- Holds the encoder's magnet on the rear end of a motor shaft.
- Shaft: steel, 12 mm across, with a reamed hole 6 mm in diameter and 6 deep in its end face (z = 0, outward positive). A ball bearing sits on the shaft right round this hole, and its fit must not change.
- Magnet: 6 mm across, 2.5 thick, magnetised across its diameter; its outer face belongs at z = 6.
- The sensor's board begins at z = 8.2.
- The narrowest opening round the holder is 16.8 mm.
- It turns at up to 5000 rpm, at about 100 °C.
- One per motor, 100,000 a year.

Steel next to the magnet would draw its field away from the sensor, so the holder is brass. It also keeps 3.5 mm of brass between the magnet's back and the shaft. C360 turns quickly from bar, which suits a small round part.

The stem is 5.97 mm across and 5 long. I leave 0.03 mm of play for retaining compound, because a pressed stem would swell the journal under the bearing. The shoulder above it sets the height: the head is 6 mm long, and with a pocket 2.5 deep the magnet ends flush with it.

The pocket is 6.1 mm wide for the magnet's adhesive, with 1.95 mm of wall round it. The head is 10 mm across, smaller than the 12 mm journal, so the bearing can be drawn off over it.

The part in CadQuery (millimetres):

```python
"""Magnet holder."""

import cadquery as cq

LEAD_IN = 0.4
STEM_D = 6
STEM_L = 5
STEM_PLAY = 0.03
HOLDER_D, HOLDER_L, SENSE_MAGNET = 10, 6, (6, 2.5)

HOLDER_POCKET = SENSE_MAGNET[0] + 0.1

stem_r = (STEM_D - STEM_PLAY) / 2
holder_r = HOLDER_D / 2

result = (
    cq.Workplane("XZ")
    .moveTo(0, -STEM_L)
    .lineTo(stem_r - LEAD_IN, -STEM_L)
    .lineTo(stem_r, LEAD_IN - STEM_L)
    .lineTo(stem_r, 0)
    .lineTo(holder_r, 0)
    .lineTo(holder_r, HOLDER_L - LEAD_IN)
    .lineTo(holder_r - LEAD_IN, HOLDER_L)
    .lineTo(0, HOLDER_L)
    .close()
    .revolve(360, (0, 0, 0), (0, 1, 0))
    .cut(
        cq.Workplane("XY", origin=(0, 0, HOLDER_L))
        .circle(HOLDER_POCKET / 2)
        .extrude(-SENSE_MAGNET[1])
    )
)
```
